Front of a cabinet's filter fan: it admits air, sheds splashes and opens for filter changes. Datum: cutout centre, wall's outer face; depth runs inward.

- Room: 160 mm square, 8 mm outside the wall.
- Housing: flange front at depth -3.1; pocket 120.8 square, 118 high beyond 40 either side.
- Hinge: two 2.2 mm bars, 8.6 long, 61.7 either side, 70.6 below centre, depth -2.7. Swings about 180°, stays attached.
- Catches 43.5 above centre: spring fingers 68.05 either side, holding at depth -1.6, giving 0.6.
- Beads 0.25 high in the pocket's roof (60.3 up), 30 either side, depth 4.
- Mat: 8 thick, backed at depth 13; press it lightly.
- Drains: two, 28 wide, 22 either side.
- Name plate: 29.7 x 9.7 x 1, two 1.8 mm pegs 20 apart, 66.5 up.
- Opening pull 10 to 35 N by hand.
- IP54, V-0. Moulds: side slides only.
- 60,000 yearly.

Louvres, hinge and catches come out of one mould in ABS V0, which is springy enough for the snaps.

Nine louvres at a 12.5 mm pitch slope down and outward. The lower eight reach back to depth 6.5 and squeeze the mat by 1.5 mm. The mould halves shut off between them. This avoids slides there but leaves a 0.5 mm level strip open between neighbours, to be checked in the splash test. Four ribs behind tie the louvres together.

Each hinge jaw, with two lips, leaves a 2.0 mm throat for the 2.2 mm bar, so the cover snaps on and resists coming off. The lower edge is rounded about the hinge to clear the wall.

Barbs 0.65 mm high catch the spring fingers and are formed through the pry notches. Two slotted tabs in the top louvre carry hooks for the beads, so the user's pull acts where they release. The plate sits flush in a raised plinth.

CAD program (CadQuery, mm):

```python
"""Cover."""

import math
import cadquery as cq

DRAFT = 0.5
FACE, FACE_CHAMFER = 145, 2.5
BAND_Y, FIELD_Y, PLATE_Y = -5, -4.6, -3.1  # side bands, middle field, back of the cover's plate
SKIRT = 1.5
SEAM, SEAM_R = 59, 490  # half width of the field at its widest, radius of its sides
GROOVES, GROOVE_PITCH, GROOVE_W, GROOVE_DEPTH = 33, 3.5, 1.6, 0.3
NOTCH_W = 4
OPENING, OPENING_H, CHEEK = 57.9, 115.4, 1.4  # half width, height, side walls
LOUVRES, LOUVRE_PITCH, TOP_LOUVRE_Z = 9, 12.5, 49.5
LOUVRE_RISE, NOSE_H, NOSE_W = 12, 1.5, 0.8
LOUVRE_BACK = 6.5
SILL_KNEE_Y, SILL_RISE, SILL_T = 1, 0.9, 1.2  # from its knee the sill rises like a louvre
TAB_X, TAB_Z, TAB_WINDOW, TAB_SLOT = 30, 54.6, 14, 1.2
ROOF_T, ROOF_FALL = 1.2, 0.3  # closes the top louvre to the plate
TAB_NOSE_Y = 4.7
TAB_NOSE_W = 2
PLINTH_Y, PLINTH_Z, PLINTH_FOOT, PLINTH_HEAD = -6.1, 60.2, 19, 17.4
BADGE_W, BADGE_H, BADGE_T, BADGE_Z = 29.7, 9.7, 1, 66.5
PEG_D = 1.8
PEG_L = 1.1
PEG_PITCH = 20
PEG_HEAD_D = 3.4
TIES, TIE_PITCH, TIE_W, TIE_BACK = 4, 27, 1.4, 1.3  # ribs that tie the louvres together
CATCH_Z = 43.5  # catches and pry notches
POST_X, POST_T, POST_W, BARB_W, BARB_H, BARB_ANGLE = 66.8, 1.2, 6, 3.8, 0.65, 40  # catch posts of the cover
HINGE_X, HINGE_Y, HINGE_Z, BAR_D, HINGE_PLAY = 61.7, -2.7, -70.6, 2.2, 0.1  # hinge bars under the flange
JAW_W, JAW_T, LIP_W, BRACKET_W, SIDE_PLAY = 5.6, 1.4, 1.2, 2.6, 0.3
LIP_GRIP = 0.3
DRAIN_X, DRAIN_Y, DRAIN_W, DRAIN_DEPTH = 22, -3.5, 28, 1  # two channels, partly in the flange and partly in the cover
BODY = 124
WALL = 1.6
FLANGE_Y = -1.6
SEAT_Z = 59.3
SLOPE = math.tan(math.radians(DRAFT))
SIDES = (-1, 1)
MOUTH = BODY - 2 * WALL
SPLIT_Y = FIELD_Y + 0.6  # where the mould parts under each louvre's nose
BORE = BAR_D / 2 + HINGE_PLAY
BAR_L = JAW_W + 2 * (LIP_W + SIDE_PLAY)
LOUVRE_LEVELS = [TOP_LOUVRE_Z - k * LOUVRE_PITCH for k in range(LOUVRES)]
SILL = [(FIELD_Y, -OPENING_H / 2), (SILL_KNEE_Y, SILL_RISE - OPENING_H / 2), (LOUVRE_BACK, SILL_RISE - OPENING_H / 2 + LOUVRE_BACK - SILL_KNEE_Y)]
CEILING = MOUTH / 2 - (TAB_NOSE_Y - PLATE_Y) * SLOPE
ROOF_Z = OPENING_H / 2 - ROOF_FALL
ROOF_Y = FIELD_Y - NOSE_H + ROOF_Z - TOP_LOUVRE_Z  # where the top louvre meets the roof


def inward(y):
    """The plane at depth y that looks into the cabinet."""
    return cq.Workplane(cq.Plane((0, y, 0), (-1, 0, 0), (0, 1, 0)))


def outward(y):
    """The plane at depth y that looks out of the cabinet."""
    return cq.Workplane("XZ", origin=(0, y, 0))


def across(width, x=0, y=0, z=0):
    """The plane from which an extrusion of this width is centred on x."""
    return cq.Workplane("YZ", origin=(x - width / 2, y, z))


def octagon(size, corner):
    return cq.Sketch().rect(size, size).vertices().chamfer(corner)


def barrel(plane, half_width, height):
    """An outline whose sides run parallel to the curved edges of the side bands."""
    radius = SEAM_R - SEAM + half_width
    x, z = half_width - radius + math.sqrt(radius**2 - height**2 / 4), height / 2
    return (
        plane.moveTo(x, -z)
        .threePointArc((half_width, 0), (x, z))
        .lineTo(-x, z)
        .threePointArc((-half_width, 0), (-x, -z))
        .close()
    )


def weather_side():
    """The room in front of the louvres, up to the line from each louvre's rear edge to the nose above it."""
    edge = OPENING_H / 2
    line = [(-10, -edge), *SILL]
    for z in LOUVRE_LEVELS[:0:-1]:
        line += [(SPLIT_Y, z), (LOUVRE_BACK, z + LOUVRE_RISE)]
    line += [(SPLIT_Y, TOP_LOUVRE_Z), (ROOF_Y + 1, ROOF_Z), (ROOF_Y, ROOF_Z), (FIELD_Y, edge), (-10, edge)]
    return across(FACE).polyline(line).close().extrude(FACE)


def tab_slots():
    """The U-shaped slots that leave two tabs of the top louvre sprung from the plate."""
    height = MOUTH / 2 - TAB_Z
    middle, depth = TAB_Z + height / 2, LOUVRE_BACK - PLATE_Y
    windows = (
        inward(PLATE_Y)
        .pushPoints([(side * TAB_X, middle) for side in SIDES])
        .rect(TAB_WINDOW, height)
        .extrude(depth)
    )
    tabs = (
        inward(PLATE_Y)
        .pushPoints([(side * TAB_X, middle + TAB_SLOT) for side in SIDES])
        .rect(TAB_WINDOW - 2 * TAB_SLOT, height)
        .extrude(depth)
    )
    return windows.cut(tabs)


def slat(outline):
    """A louvre whose nose is rounded at the top."""
    body = across(2 * SEAM).polyline(outline).close().extrude(2 * SEAM)
    return body.edges("|X and <Y").edges(">Z").fillet(2)


def louvre_block():
    """Nine louvres at 45 degrees, the sill and the roof, between two curved side walls."""
    deep, weather, top = LOUVRE_BACK - FIELD_Y, weather_side(), OPENING_H / 2 + ROOF_T
    before = barrel(inward(FIELD_Y), OPENING, FACE).extrude(deep, taper=DRAFT).intersect(weather)
    behind = barrel(outward(LOUVRE_BACK), OPENING + 0.15, FACE).extrude(deep, taper=DRAFT).cut(weather)

    louvre = slat([
        (FIELD_Y, 0), (FIELD_Y + NOSE_W, 0), (LOUVRE_BACK, deep - NOSE_W), (LOUVRE_BACK, LOUVRE_RISE),
        (FIELD_Y - NOSE_H + LOUVRE_RISE, LOUVRE_RISE), (FIELD_Y, NOSE_H),
    ])
    blades = slat([
        (FIELD_Y, TOP_LOUVRE_Z), (FIELD_Y + NOSE_W, TOP_LOUVRE_Z), (ROOF_Y + NOSE_H + NOSE_W, ROOF_Z), (ROOF_Y, ROOF_Z),
        (FIELD_Y, TOP_LOUVRE_Z + NOSE_H),
    ])
    for z in LOUVRE_LEVELS[1:]:
        blades = blades.union(louvre.translate((0, 0, z)))
    roof = [
        (FIELD_Y, OPENING_H / 2), (ROOF_Y, ROOF_Z), (ROOF_Y + NOSE_H + NOSE_W, ROOF_Z), (LOUVRE_BACK, ROOF_Z + 0.05),
        (LOUVRE_BACK, top - ROOF_FALL), (FIELD_Y, top),
    ]
    sill = [(y, z - SILL_T * k) for (y, z), k in zip(SILL, (1, 1, 2))] + SILL[::-1]
    for outline in (roof, sill):
        blades = blades.union(across(2 * SEAM).polyline(outline).close().extrude(2 * SEAM))
    blades = blades.intersect(barrel(inward(FIELD_Y), OPENING + CHEEK / 2, FACE).extrude(deep))

    tie_h = ROOF_Z - LOUVRE_LEVELS[-1] - 0.8
    ties = (  # in the lee of the louvres
        inward(SPLIT_Y)
        .center(0, LOUVRE_LEVELS[-1] + 0.3 + tie_h / 2)
        .rarray(TIE_PITCH, 1, TIES, 1)
        .rect(TIE_W, tie_h)
        .extrude(LOUVRE_BACK + TIE_BACK - SPLIT_Y, taper=DRAFT)
        .cut(weather)
    )

    block = (
        barrel(inward(FIELD_Y), OPENING + CHEEK, OPENING_H + 0.2)  # side walls
        .extrude(deep, taper=DRAFT)
        .cut(before)
        .cut(behind)
        .union(blades)
        .union(ties)
        .cut(tab_slots())
    )
    foot = ROOF_Z + ROOF_T / 2 - CEILING
    for side in SIDES:  # the tabs' hooks, which also keep the shut cover down on its hinge
        block = block.union(
            across(TAB_NOSE_W, side * TAB_X, TAB_NOSE_Y, CEILING - 0.03)
            .polyline([(-0.9, foot), (1.6, foot), (1.6, -0.9), (0.3, 0), (0, 0), (-0.8, -0.6)])
            .close()
            .extrude(TAB_NOSE_W)
        )
    return block


def catch_post():
    """Behind the right pry notch: a post whose barb snaps behind two spring fingers of the flange."""
    face, hold = POST_X + POST_T, FLANGE_Y + BARB_H / math.tan(math.radians(BARB_ANGLE))
    post = (
        cq.Workplane("XY", origin=(0, 0, CATCH_Z - POST_W / 2))
        .polyline([(POST_X, PLATE_Y), (face, PLATE_Y), (face, -0.1), (POST_X + 0.3, -0.1), (POST_X, -0.5)])
        .close()
        .extrude(POST_W)
    )
    barb = (
        cq.Workplane("XY", origin=(0, 0, CATCH_Z - BARB_W / 2))
        .polyline([(face, FLANGE_Y), (face + BARB_H, hold), (face + BARB_H, hold + 0.1), (face, -0.1)])
        .close()
        .extrude(BARB_W)
    )
    return post.union(barb)


def knuckle_room():
    """What the right knuckle takes out of plate and skirt: room for the bar and its brackets, but for a lip on each side of the jaw."""
    width = BAR_L + 2 * (BRACKET_W + SIDE_PLAY)
    room = cq.Workplane(origin=(HINGE_X, HINGE_Y - BORE, HINGE_Z - 4 * BORE)).box(
        width, 4 * BORE, 4 * BORE, centered=(True, False, False)
    )
    for side in SIDES:
        lip = (HINGE_X + side * (JAW_W + LIP_W) / 2, HINGE_Y - BAR_D / 2 + LIP_GRIP - BAR_D, HINGE_Z)
        room = room.cut(cq.Workplane(origin=lip).box(LIP_W, BAR_D, 8 * BORE, centered=(True, False, True)))
    return room.union(across(width, HINGE_X, HINGE_Y, HINGE_Z).circle(BORE).extrude(width))


def drains():
    """Water that runs down the mat leaves between flange and cover, and through the bottom skirt."""
    channel_h, gap_h = FACE / 2 - SEAT_Z + 2, FACE / 2 + HINGE_Z + 2
    channels = (
        inward(DRAIN_Y)
        .pushPoints([(side * DRAIN_X, -SEAT_Z - channel_h / 2) for side in SIDES])
        .rect(DRAIN_W, channel_h)
        .extrude(DRAIN_DEPTH)
    )
    gaps = (
        inward(PLATE_Y)
        .pushPoints([(side * DRAIN_X, HINGE_Z - gap_h / 2) for side in SIDES])
        .rect(DRAIN_W, gap_h)
        .extrude(-PLATE_Y)
    )
    return channels.union(gaps)


block, post, room, drain = louvre_block(), catch_post(), knuckle_room(), drains()

cover = outward(0).placeSketch(octagon(FACE, FACE_CHAMFER)).extrude(-BAND_Y, taper=1)
cover = cover.cut(outward(0).placeSketch(octagon(FACE - 2 * SKIRT, FACE_CHAMFER - 0.8)).extrude(-PLATE_Y, taper=1))

# the bottom edge is rounded about the hinge, to swing clear of the wall
swing = (
    across(2 * FACE, 0, HINGE_Y, HINGE_Z)
    .center(0, HINGE_Y)
    .rect(-3 * HINGE_Y, -2 * HINGE_Y)
    .extrude(2 * FACE)
    .cut(across(2 * FACE, 0, HINGE_Y, HINGE_Z).circle(-HINGE_Y).extrude(2 * FACE))
)
cover = cover.cut(swing)

# grooves of the side bands
groove = (
    cq.Sketch()
    .rarray(1, GROOVE_PITCH, 1, GROOVES)
    .trapezoid(GROOVE_W + 2 * GROOVE_DEPTH, 2 * GROOVE_DEPTH, 45, angle=-90)
)
cover = cover.cut(across(2 * FACE, 0, BAND_Y).placeSketch(groove).extrude(2 * FACE))

cover = cover.cut(barrel(outward(FIELD_Y), SEAM, FACE + 2).extrude(1))  # sunk field
cover = cover.cut(barrel(inward(FIELD_Y), OPENING + CHEEK / 2, OPENING_H).extrude(PLATE_Y - FIELD_Y))
cover = cover.cut(  # pry notches
    inward(PLATE_Y)
    .pushPoints([(side * FACE / 2, CATCH_Z) for side in SIDES])
    .rect(4 * SKIRT, NOTCH_W)
    .extrude(-PLATE_Y)
)

outlines = []
for y in (FIELD_Y, PLINTH_Y):  # badge plinth
    proud, top = FIELD_Y - y, FACE / 2 + y * math.tan(math.radians(1))
    corners = [
        (proud - PLINTH_FOOT, y, PLINTH_Z + proud / 5), (PLINTH_FOOT - proud, y, PLINTH_Z + proud / 5),
        (PLINTH_HEAD - proud, y, top), (proud - PLINTH_HEAD, y, top),
    ]
    outlines.append(cq.Wire.makePolygon([cq.Vector(*corner) for corner in corners], close=True))
cover = cover.union(cq.Workplane(obj=cq.Solid.makeLoft(outlines, True)))
cover = cover.cut(
    inward(PLINTH_Y).center(0, BADGE_Z).rect(BADGE_W + 0.4, BADGE_H + 0.4).extrude(BADGE_T, taper=2)
)
cover = (  # peg holes
    cover.copyWorkplane(inward(PLATE_Y))
    .center(0, BADGE_Z)
    .rarray(PEG_PITCH, 1, 2, 1)
    .cboreHole(PEG_D + 0.2, PEG_HEAD_D + 0.6, PLATE_Y - PLINTH_Y - BADGE_T - PEG_L, PLATE_Y - PLINTH_Y)
)

cover = cover.union(block).union(post).union(post.mirror("YZ"))
cover = cover.cut(room).cut(room.mirror("YZ")).cut(drain)

for side in SIDES:  # jaws that reach round behind the hinge bars
    hinge = (JAW_W, side * HINGE_X, HINGE_Y, HINGE_Z)
    jaw = (
        across(*hinge)
        .circle(BORE + JAW_T)
        .circle(BORE)
        .extrude(JAW_W)
        .cut(across(*hinge).center(0, -2 * BORE).rect(2 * BORE, 4 * BORE).extrude(JAW_W))
        .intersect(across(JAW_W, side * HINGE_X).center(PLATE_Y / 2, 0).rect(-PLATE_Y, FACE).extrude(JAW_W))
    )
    cover = cover.union(jaw)

result = cover
```
